Under the 15 mm roof of a grab's frame goes a plate that takes the rotator's bolts and leads their pull into the frame. Eight M20 bolts come down through the roof on a 265 mm circle about the middle, two on each centreline, and hoses pass through a 150 mm opening on the same centre. The roof's underside is flat over a width of 321 mm before it bends down. The frame's sloping end plates stand 180 mm either way from the middle. The hanging weight is 87 kN, with shocks, and rotators get changed in the field. Sixty are needed a year.

At rest each bolt carries 87 / 8 = 11 kN, so the plate is there for sound threads and a short path into the end plates. It is cut flat from 20 mm wear steel of 450 HB, which gives each M20 thread a full bolt diameter of engagement and stands up to repeated rotator changes. The steel is welded with preheat.

The 320 mm width fills the roof's flat and stops short of the bends. The length of 360 mm runs from end plate to end plate. Its square ends form a V with their slopes, and the weld there takes the load straight across instead of through the roof alone. The middle is open to 150 mm for the hoses.

The part in FreeCAD (millimetres):

```python
"""Rotator plate. Doubles the roof from below, and carries the rotator's threads. Its ends form a V with the sloping end plates, so that the load passes straight into them."""

import math

import FreeCAD as App
import Part
from FreeCAD import Vector

HOOD_TOP_X = 180
THROAT_D = 150
BOLT_CIRCLE = 265
BOLTS = 8
BOLT_D = 20
FLANGE_W, FLANGE_T, FLANGE_R = 320, 20, 5
FLANGE_L = 2 * HOOD_TOP_X           # from end plate to end plate

plate = Part.makeBox(FLANGE_L, FLANGE_W, FLANGE_T, Vector(-FLANGE_L / 2, -FLANGE_W / 2, 0))
corners = [e for e in plate.Edges if e.BoundBox.ZLength > FLANGE_T / 2]
plate = plate.makeFillet(FLANGE_R, corners)

holes = [Part.makeCylinder(THROAT_D / 2, FLANGE_T + 2, Vector(0, 0, -1))]
for i in range(BOLTS):
    a = 2 * math.pi * i / BOLTS
    pos = Vector(BOLT_CIRCLE / 2 * math.cos(a), BOLT_CIRCLE / 2 * math.sin(a), -1)
    holes.append(Part.makeCylinder(BOLT_D / 2, FLANGE_T + 2, pos))

result = plate.cut(holes)
Part.show(result)
```
